- Carries the stub shaft of a driven wheel on the side plate of a barn robot, so that kicks bypass the gearbox.
- Datum: the outer face of the side plate, outward positive. The plate is 10 mm thick, with a 62.3 mm hole and four M8 threads on an 84 mm circle.
- Two bearings 25 × 52 × 15 lie from -5 to 10 mm and from 43 to 58 mm, with spacer rings between their outer and their inner rings. A 52 × 2 circlip follows, then a seal of 52 mm outside diameter from 62 to 72 mm.
- The shaft's head, 50 mm across, begins at 75 mm.
- The wheel's rim begins at 56 mm and is at least 96 mm wide inside.
- The wheel's load acts at 92 mm: 1.3 kN upward with 0.5 kN of traction.
- Slurry and straw all round.
- 600 a year.

Both bearings and the seal share an outside diameter of 52 mm, so one straight bore takes all three, and the groove for the circlip is cut in the same chucking. That keeps the two seats in line. A shoulder with a 44 mm opening stops the inner bearing. Turning from S235 hollow bar suits this round shape. The bolt holes are drilled, and the piece is zinc-plated.

A 62 mm pilot centres it in the side plate. The flange is 100 mm across and 10 mm thick, which leaves room for M8 socket heads outside the 66 mm nose.

The two loads combine to 1.4 kN, so the outer bearing carries 1.4 × 89.5 / 48 = 2.6 kN. That bends the nose at the flange with 2.6 × 40.5 = 105 N m. A ring of 66 by 52 mm has a modulus of 17,300 mm³, so the stress is about 6 MPa. The 7 mm wall therefore serves the seats' stiffness, and 5.5 mm remain behind the groove.

The nose runs 16 mm into the rim, which helps to keep straw from the seal.

The model, in build123d:

```python
"""Bearing housing. Its z runs outward along the axle from the robot's centre plane; the side plate's outer face lies at z = 200."""

from math import cos, radians, sin
from build123d import *

UP = (0, 0, 1)


def sind(a):
    return sin(radians(a))


def cosd(a):
    return cos(radians(a))


def polar(r, a, about=(0, 0)):
    return about[0] + r * cosd(a), about[1] + r * sind(a)


PLATE = 10
TUB_Y = 190
SIDE_OUT = TUB_Y + PLATE
BEARING_D, BEARING_W, BEARING_OUTS, SEAL_OUT, SEAL_W = 52, 15, (195, 243), 262, 10  # 6205
CLIP_OUT, CLIP_D, CLIP_T = BEARING_OUTS[1] + BEARING_W, 55, 2  # DIN 472, 52 x 2
HOUSING_D, HOUSING_BORE, PILOT_D, PILOT_OUT, FLANGE_D, FLANGE_T = 66, 44, 62, 191, 100, 10
HOUSING_BOLTS = [polar(42, a) for a in (0, 90, 180, 270)]


def at(point, z_dir=UP, x_dir=None):
    return Plane(point, x_dir=x_dir, z_dir=z_dir).location


def outline(*corners):
    """A closed outline through (x, y) or (x, y, corner radius)."""
    with BuildSketch(mode=Mode.PRIVATE) as sketch:
        Polygon(*[c[:2] for c in corners], align=None)
        for x, y, r in (c for c in corners if len(c) == 3):
            fillet(sketch.vertices().sort_by_distance((x, y, 0))[0], r)
    face = sketch.sketch.face()
    return Sketch([face if face.normal_at().Z > 0 else -face])


def turned(*profile):
    """Adds a body of revolution about z through the points (diameter, z)."""
    revolve(Plane.XZ * outline(*[(d / 2, *rest) for d, *rest in profile]), Axis.Z)


def rod(d, point, way, long, mode=Mode.ADD):
    with Locations(at(point, way)):
        Cylinder(d / 2, long, align=(Align.CENTER, Align.CENTER, Align.MIN), mode=mode)


def holes(d, points, way, depth):
    with Locations(*[at(p, way) for p in points]):
        Cylinder(d / 2, depth, align=(Align.CENTER, Align.CENTER, Align.MIN), mode=Mode.SUBTRACT)


def level(spots, z):
    return [(x, y, z) for x, y in spots]


CLEAR = {3: 3.4, 4: 4.5, 5: 5.5, 6: 6.6, 8: 9, 10: 11}
HOUSING_END = SEAL_OUT + SEAL_W
HOUSING_NOSE = [(HOUSING_D - 2, HOUSING_END), (HOUSING_D, HOUSING_END - 1), (HOUSING_D, SIDE_OUT + FLANGE_T), (FLANGE_D - 1, SIDE_OUT + FLANGE_T), (FLANGE_D, SIDE_OUT + FLANGE_T - 0.5)]
HOUSING_PILOT = [(PILOT_D - 2, PILOT_OUT), (PILOT_D, PILOT_OUT + 1), (PILOT_D, SIDE_OUT), (FLANGE_D - 1, SIDE_OUT), (FLANGE_D, SIDE_OUT + 0.5)]
HOUSING_SEAT = [(BEARING_D + 1.2, HOUSING_END), (BEARING_D, HOUSING_END - 1), (BEARING_D, BEARING_OUTS[0]), (HOUSING_BORE, BEARING_OUTS[0]), (HOUSING_BORE, PILOT_OUT)]
CLIP_GROOVE = CLIP_T + 0.15

with BuildPart() as housing:
    turned(*HOUSING_NOSE, *HOUSING_PILOT[::-1], *HOUSING_SEAT[::-1])
    rod(CLIP_D, (0, 0, CLIP_OUT), UP, CLIP_GROOVE, Mode.SUBTRACT)
    holes(CLEAR[8], level(HOUSING_BOLTS, SIDE_OUT), UP, FLANGE_T)

result = housing.part
```
